The vehicle's main lamp hangs under its bow. Design the housing; zero is the middle of its clamp, and distances run forward along the beam.
- An insulating sleeve, bore 35.9 and about 26 long, is pressed on from behind and reaches from −12.5 to 13.
- The hull's underside is 34 above the beam's axis at zero.
- A rear cap screws in at −13 with M30 × 1 and an O-ring that needs a 31 bore.
- In front sit a 20 W LED module 28 across, a reflector 43.8 across, and a glass 54 × 6 whose back lies at 49.
- A bezel with M56 × 1 presses the glass onto a 47 × 2 O-ring.

The LED's heat must go into the water. Pressure is 10 bar, 15 in test, fresh or salt. 60 a year.

Heat and pressure both point to aluminium 6061-T6, black anodised, and every interface is round, so the body is turned from bar.

A wall 8 thick crosses the body from 20 to 28, and the LED is mounted on its front. The 20 W spread outward through it to the wet skin with a rise of about 2 K. A 6 mm hole passes the leads.

Behind the wall the body is a neck 35.96 across, a light press in the sleeve. It widens to 60 ahead of the clamp, which stays under the hull. The front room is 44 across for the reflector. Its rim ends in a narrow lip that carries the glass at 49, and the O-ring lies on a step 1.6 lower around it, squeezed by a fifth.

The thinnest wall is 2.5, at the rear cap's 31 bore. In test it sees about 1.5 × 18 / 2.5 = 11 MPa.

The model, in CadQuery:

```python
"""Lamp body."""

import cadquery as cq

GROOVE = {2: (1.6, 2.7)}  # O-ring cord: depth and width for 20% squeeze

# A fine tube thread behind an O-ring, measured from the shoulder
JOINT_SIZE = 30
JOINT_SEAL_R = 15.5
JOINT_SEAL = 6
JOINT_LENGTH = 14

TUBE_R = 18
TUBE_BORE_R = 14.5
LAMP_BACK = -13
LAMP_NECK = 16
LAMP_HEAD = 25
LAMP_R = 30
LAMP_SEAM = 39
LAMP_WALL = (20, 28)
LAMP_ROOM_R = 22
LAMP_GLASS_AT = 49
LAMP_THREAD = 56


def chamfered(points):
    """Corners (r, z) or (r, z, chamfer) with the chamfers cut."""
    out = []
    for before, here, after in zip([points[-1], *points], points, [*points[1:], points[0]]):
        at = cq.Vector(*here[:2])
        ways = [(cq.Vector(*p[:2]) - at).normalized() * here[2] for p in (before, after)] if len(here) > 2 else [cq.Vector()]
        out += [((at + way).x, (at + way).y) for way in ways]
    return out


LAMP_LIP = LAMP_GLASS_AT - GROOVE[2][0]
SEAL_END = LAMP_BACK + JOINT_SEAL + 1
THREAD_END = LAMP_BACK + JOINT_LENGTH + 1
LAMP_SECTION = [
    (TUBE_R - 0.02, LAMP_BACK, 0.5),
    (TUBE_R - 0.02, LAMP_NECK),
    (LAMP_R, LAMP_HEAD),
    (LAMP_R, LAMP_SEAM, 0.4),
    (LAMP_THREAD / 2 - 0.8, LAMP_SEAM),
    (LAMP_THREAD / 2 - 0.8, LAMP_SEAM + 2),
    (LAMP_THREAD / 2, LAMP_SEAM + 2),
    (LAMP_THREAD / 2, LAMP_LIP, 0.7),
    (LAMP_ROOM_R + 1.5, LAMP_LIP),
    (LAMP_ROOM_R + 1.5, LAMP_GLASS_AT),
    (LAMP_ROOM_R, LAMP_GLASS_AT, 0.3),
    (LAMP_ROOM_R, LAMP_WALL[1]),
    (3, LAMP_WALL[1]),
    (3, LAMP_WALL[0]),
    (TUBE_BORE_R, LAMP_WALL[0]),
    (TUBE_BORE_R, THREAD_END + 3),
    (JOINT_SIZE / 2 + 0.25, THREAD_END + 3),
    (JOINT_SIZE / 2 + 0.25, THREAD_END),
    (JOINT_SIZE / 2, THREAD_END),
    (JOINT_SIZE / 2, SEAL_END),
    (JOINT_SEAL_R, SEAL_END),
    (JOINT_SEAL_R, LAMP_BACK, 0.5),
]

result = (
    cq.Workplane("XZ")
    .polyline(chamfered(LAMP_SECTION))
    .close()
    .revolve(360, (0, 0, 0), (0, 1, 0))
)
```
